This shaft links a toy's winding knob with the mainspring's plastic hub. Positions run along its axis from the toy's middle plane, positive toward the knob.

- Bearings: 1.56 mm holes in plastic walls, from −5.6 to −4.6 and from 4.6 to 5.6.
- Hub: 6 mm thick where the spring grips it, from −4.45 to 1.6, pushed on from the knob's side. It must turn with the shaft.
- A gear with a 1.56 mm bore runs freely on it from 0.45 to 4.45.
- Knob: plastic, with a 3.6 mm stem whose mouth is at 18.2 and whose socket is 6.5 mm deep.
- A leg moves past at −6.0; the shaft must end before it.
- Torque is 50 N mm either way, and a pull on the knob must not draw the shaft out.
- Gear and cover go on over the knob's end.
- 50,000 a year.

Hub, gear, cover and knob go on from the knob's side, so the shaft may be thicker than the bearings only near its far end. Cold heading forms that from 1.5 mm C45 wire without cutting a thicker bar down, which suits 50,000 a year.

The head is a square 1.9 mm across flats and 2.6 mm over its rounded corners, 2 mm long, from −4.45 to −2.45. It turns the hub from a socket in the hub's far end, so a pull on the knob ends against the socket's floor at −2.45.

The knob's end is thinned to 1.4 mm over its knurl, so the crests pass every 1.56 mm bore without touching. A flat 0.4 mm from the axis takes the torque. That is the weakest section: taken as a 1.1 mm round bar, it sees 16 × 50/(π × 1.1³) = 190 MPa, which cold-drawn C45 carries.

The shaft is 30.5 mm long. Its tail ends at −5.8, 0.2 mm before the leg, and all ends are chamfered for assembly.

The model, in FreeCAD:

```python
"""Winding arbor. Origin on its axis in the toy's middle plane, Z toward the knob. The head lies in a socket in the hub's far end, so that the arbor cannot be pulled out. The knob's knurl is on a thinner end, drawn plain at the size over its crests, and clears every bore that it passes."""

import FreeCAD as App
import Part
from FreeCAD import Vector

SHAFT_D = 1.5
END_PLAY = 0.15
LEAD_IN = 0.2
CASE_SIDE = 5.6
WALL = 1
INSIDE = CASE_SIDE - WALL
SPRING_PLANE = END_PLAY - INSIDE
HEAD_AF, HEAD_D, HEAD_L = 1.9, 2.6, 2  # the arbor's square head drives the hub and stops it
KNOB_KNURL_D = 1.4
FLAT_AT = 0.4  # the flat for the knob, from the axis
ARBOR_L, ARBOR_TAIL = 30.5, 5.8
STEM_L = 4
KNOB_BORE = 6.5
KNOB_AT = ARBOR_L - ARBOR_TAIL - KNOB_BORE


def square(across, corners, length):
    """A square with its corners left round, as the header forms it."""
    block = Part.makeBox(across, across, length, Vector(-across / 2, -across / 2, 0))
    return block.common(Part.makeCylinder(corners / 2, length))


def pointed_wire(diameter, length, point):
    wire = Part.makeCylinder(diameter / 2, length)
    return wire.makeChamfer(point, [e for e in wire.Edges if isinstance(e.Curve, Part.Circle)])


wire, end = pointed_wire(SHAFT_D, ARBOR_TAIL + KNOB_AT, LEAD_IN), pointed_wire(KNOB_KNURL_D, KNOB_BORE + STEM_L, LEAD_IN)
wire.translate(Vector(0, 0, -ARBOR_TAIL))
end.translate(Vector(0, 0, KNOB_AT - STEM_L))
head = square(HEAD_AF, HEAD_D, HEAD_L)
head.translate(Vector(0, 0, SPRING_PLANE))
arbor = wire.fuse([end, head]).removeSplitter()
flat = Part.makeBox(SHAFT_D, SHAFT_D, ARBOR_L, Vector(-FLAT_AT - SHAFT_D, -SHAFT_D / 2, KNOB_AT - LEAD_IN))
arbor = arbor.cut(flat).removeSplitter()

result = arbor
Part.show(result)
```
